- Purpose: shuts the front of a wall-mounted distribution board; a finger opens it with 5 to 15 N.
- Datum: centre of the board on the wall; x along the device row, y up, z outward.
- Opening in the cover: 138 mm high at z 66, widening 1° a side; cover 369 mm wide.
- Hinge sockets: 4.45 mm bores along y at x 177.6, z 82.3, through 2 mm walls. The door goes on from the front.
- Side rims: z 72.5 at the free end, 67.6 at the hinge end.
- Catch nose on the cover: teeth over 10 mm of y, from x -178.3 to tips at -176; 45° holding ramp from z 67.7 to 70, lead-in to 73.3.
- Device noses reach z 89 within y ±22.5. The front may reach z 105.
- A shove on the open door must not break it; the wall is at z 0.
- IP41, 650 °C glow wire. Quantity: 50,000 a year.

One injection moulding in ABS V0 makes skin, hinge and catch together. The 2 mm skin is convex, with a radius of 300 mm and its crown at z 95, so it clears the noses by 3 mm.

The 4.2 mm pins sit on ears freed by slits. Pushing the door on bends each ear 2.1 mm: 3 x 3.2 x 2.1 / (2 x 33²) = 0.9 % strain. Pads on the stiff end wall take the door's weight, so the ears don't.

The hinge end stops at z 68.2, just above its low rim. No stop is moulded in, because its short lever would break the pins. The door folds back until its free end meets the wall.

A tongue, 1 mm thick at its tip, has a 15 mm eye that drops over the nose's teeth with 0.25 mm of preload. The skin overhangs the end walls by 1.5 mm as a finger grip. The flanges fall 2° outward from a ridge 137.6 mm across, so drips run out.

The model, in build123d:

```python
"""Door."""

import math
from build123d import *

WIDTH, HEIGHT, DEPTH = 369, 197, 95
RIM_Z = 72.5
DOOR_W, DOOR_H = 364.4, 137.6  # over the end walls, and over the flanges' ridges
FACE_W, DOOR_R, DOOR_EDGE_R = 367.8, 300, 0.5
DRAFT, RIB_DRAFT = 1, 0.5
SLOPE = math.tan(math.radians(DRAFT))
WALL = 2
SLIT = 1
INSIDE_R = 0.6
PIN_X = 177.6
PIN_Z = 82.3
PIN_D = 4.2
PIN_L = 2.6
PIN_RAMP = (2.2, 2.6)
HINGE_RIM_Z, HEEL_GAP = 67.6, 0.6  # the rim is lower at the hinge, so that the door folds back to the wall
FLANGE_T, FLANGE_FALL, FLANGE_LEAD, END_T = 2.2, 2, (0.4, 1.5), 1.2
EAR_L, EAR_T, EAR_Z, EAR_GAP, EAR_ROOT = 36, 3.4, 84.5, 1.2, 8
PAD_H, PAD_L, PIP_L, PIP_H = 0.3, 6.4, 3, 0.6
TONGUE_X, TONGUE_W, TONGUE_T, TONGUE_Z, TONGUE_LEAD, EYE_W = -177, 26, 1, 66.5, 0.4, 15
NOSE_Z = 67.7
NOSE_L = 2.3
CATCH = 1.5
PRELOAD = 0.25
HEEL_Z = HINGE_RIM_Z + HEEL_GAP
RIDGE_Z = RIM_Z + FLANGE_LEAD[1]
END_X = DOOR_W / 2 - END_T
EYE_Z = NOSE_Z + NOSE_L - CATCH + PRELOAD  # drawn into the ramp, so that it pulls the door shut
UP = (Align.CENTER, Align.CENTER, Align.MIN)


def level(z):
    return Plane.XY.offset(z)


def crown(inset=0):
    """The cylinder on which the door's face lies."""
    with BuildPart() as body:
        with Locations((0, 0, DEPTH - DOOR_R)):
            Cylinder(DOOR_R - inset, 2 * WIDTH, rotation=(0, 90, 0))
    return body.part


def door_room():
    """The hollow behind the door; the flanges thicken at the ears"""
    with BuildPart() as room:
        with BuildSketch(level(HEEL_Z)):
            Rectangle(2 * END_X, DOOR_H - 2 * FLANGE_T)
        extrude(amount=DEPTH - HEEL_Z, taper=RIB_DRAFT)
        add(crown(WALL), mode=Mode.INTERSECT)
        fillet(room.faces().sort_by(Axis.Z)[-1].edges(), INSIDE_R)
        with BuildSketch(level(HEEL_Z)):
            with Locations((END_X, 0)), GridLocations(0, DOOR_H, 1, 2):
                Rectangle(2 * (EAR_L + EAR_ROOT), 2 * EAR_T)
        extrude(amount=DEPTH - HEEL_Z, taper=-RIB_DRAFT, mode=Mode.SUBTRACT)
    return room.part


def door_prism(length):
    """The door seen from its end. The flanges fall from a ridge toward the face, so that drips run out; behind the ridge is a lead-in"""
    ridge, top = DOOR_H / 2, DEPTH + WALL
    rear, front = ridge - FLANGE_LEAD[0], ridge - (top - RIDGE_Z) * math.tan(math.radians(FLANGE_FALL))
    upper = [(rear - (RIM_Z - HEEL_Z) * SLOPE, HEEL_Z), (rear, RIM_Z), (ridge, RIDGE_Z), (front, top)]
    with BuildPart() as body:
        with BuildSketch(Plane.YZ):
            Polygon(*upper, *((-y, z) for y, z in reversed(upper)), align=None)
        extrude(amount=length / 2, both=True)
    return body.part


def grips():
    """The room for a fingertip behind the skin, which overhangs both crescents."""
    with BuildPart() as room:
        add(crown(WALL))
        with BuildSketch(level(HEEL_Z)):
            Rectangle(DOOR_W, HEIGHT)
        extrude(amount=DEPTH - HEEL_Z, taper=-RIB_DRAFT, mode=Mode.SUBTRACT)
    return room.part


def pivot():
    """The lower hinge pin, whose ramp bends the ear in as the door is pushed on, and the pad on the stiff end wall that carries the door's weight"""
    tip, rear = -DOOR_H / 2 - PIN_L, PIN_Z - PIN_D / 2
    with BuildPart() as body:
        with BuildSketch(Plane.XZ.offset(-tip)):
            with Locations((PIN_X, PIN_Z)):
                Circle(PIN_D / 2)
        extrude(amount=-PIN_L - SLIT)
        with BuildSketch(Plane.YZ):
            Polygon((tip, rear), (tip + PIN_RAMP[0], rear), (tip, rear + PIN_RAMP[1]), align=None)
        extrude(amount=WIDTH, mode=Mode.SUBTRACT)
        with Locations((DOOR_W / 2, -DOOR_H / 2 - PAD_H, PIN_Z)):
            Box(END_T, PAD_H + SLIT, PAD_L, align=(Align.MAX, Align.MIN, Align.CENTER))
        # A pip as high as the ridge keeps a 1 mm wire out of the ear's slit
        with Locations((END_X - EAR_GAP / 2, -DOOR_H / 2, EAR_Z + SLIT)):
            Box(PIP_L, SLIT, PIP_H, align=(Align.CENTER, Align.MIN, Align.MIN))
    return body.part


with BuildPart() as door:
    # Convex skin with two flanges and two crescent ends
    add(door_prism(FACE_W))
    add(crown(), mode=Mode.INTERSECT)
    fillet(door.faces().sort_by(Axis.Z)[-1].edges(), DOOR_EDGE_R)
    add(grips(), mode=Mode.SUBTRACT)
    add(door_room(), mode=Mode.SUBTRACT)

    # Only the wall at the hinge end reaches back to the heel
    with Locations((END_X - EAR_GAP / 2, 0, RIM_Z)):
        Box(WIDTH, HEIGHT, RIM_Z, align=(Align.MAX, Align.CENTER, Align.MAX), mode=Mode.SUBTRACT)

    # Slits free two sprung ears, whose pins snap into the cover's hinge sockets
    with BuildSketch(level(HEEL_Z)):
        with Locations((END_X, 0)):
            Rectangle(EAR_GAP, HEIGHT, align=(Align.MAX, Align.CENTER))
    extrude(amount=EAR_Z + SLIT - HEEL_Z, taper=RIB_DRAFT, mode=Mode.SUBTRACT)
    with Locations((END_X - EAR_GAP / 2, 0, EAR_Z)):
        Box(EAR_L, HEIGHT, SLIT, align=(Align.MAX, Align.CENTER, Align.MIN), mode=Mode.SUBTRACT)
    add(pivot())
    mirror(pivot(), Plane.XZ)

    # Sprung tongue, with an eye that drops over the cover's nose by twice the scatter of the two mouldings' lengths
    with BuildSketch(level(TONGUE_Z)):
        with Locations((TONGUE_X, 0)):
            Rectangle(TONGUE_T, TONGUE_W)
    extrude(amount=DEPTH - WALL / 2 - TONGUE_Z, taper=-RIB_DRAFT)
    chamfer(door.edges().group_by(Axis.Z)[0].sort_by(Axis.X)[0], TONGUE_LEAD)
    with Locations((TONGUE_X, 0, EYE_Z)):
        Box(2 * TONGUE_T, EYE_W, RIM_Z - EYE_Z, align=UP, mode=Mode.SUBTRACT)

result = door.part
```
